We want a name strip on top of the right-hand launcher, so that the judges can read the team's name from the front. Two printed plastic posts are there to hold it. Their inner faces are 135 mm apart, and each has an upright slit 3.5 mm deep and 2.2 mm wide, open over the post's full 31 mm of height. Measure from the posts' feet. It carries nothing, but it gets knocked when planes are loaded. Indoor use. One a year.

The slits call for a flat strip, so it is routed from 2 mm ABS sheet, which leaves 0.1 mm on each face for glue. ABS takes a knock that would crack acrylic of this thickness. It must not be laser-cut: ABS melts and easily catches fire under the beam, and gives off hydrogen cyanide.

Between the bottoms of the slits there are 142 mm. The strip is 141.8 mm long, so each end sits 3.4 mm deep in its post and the strip still drops in from above. Glue in the slits holds it, and it needs no holes.

It is 26 mm high. That is room for letters of about 20 mm, and the upper edge stays 5 mm below the posts' tops, so a hand that comes down across them meets the posts first. The corners are left square, to fill the slits down to the feet.

The model, in FreeCAD:

```python
"""Crest panel, drawn lying flat: y is its height from the posts' feet, x runs from its middle, and z is its thickness."""

import FreeCAD as App
import Part
from FreeCAD import Vector

COVER = 2
DECK_X = 74.5
CREST_POST = (14, 18, 31)
CREST_H = 26

half = DECK_X - CREST_POST[0] / 2 + 3.4

result = Part.makeBox(2 * half, CREST_H, COVER, Vector(-half, 0, 0))
Part.show(result)
```
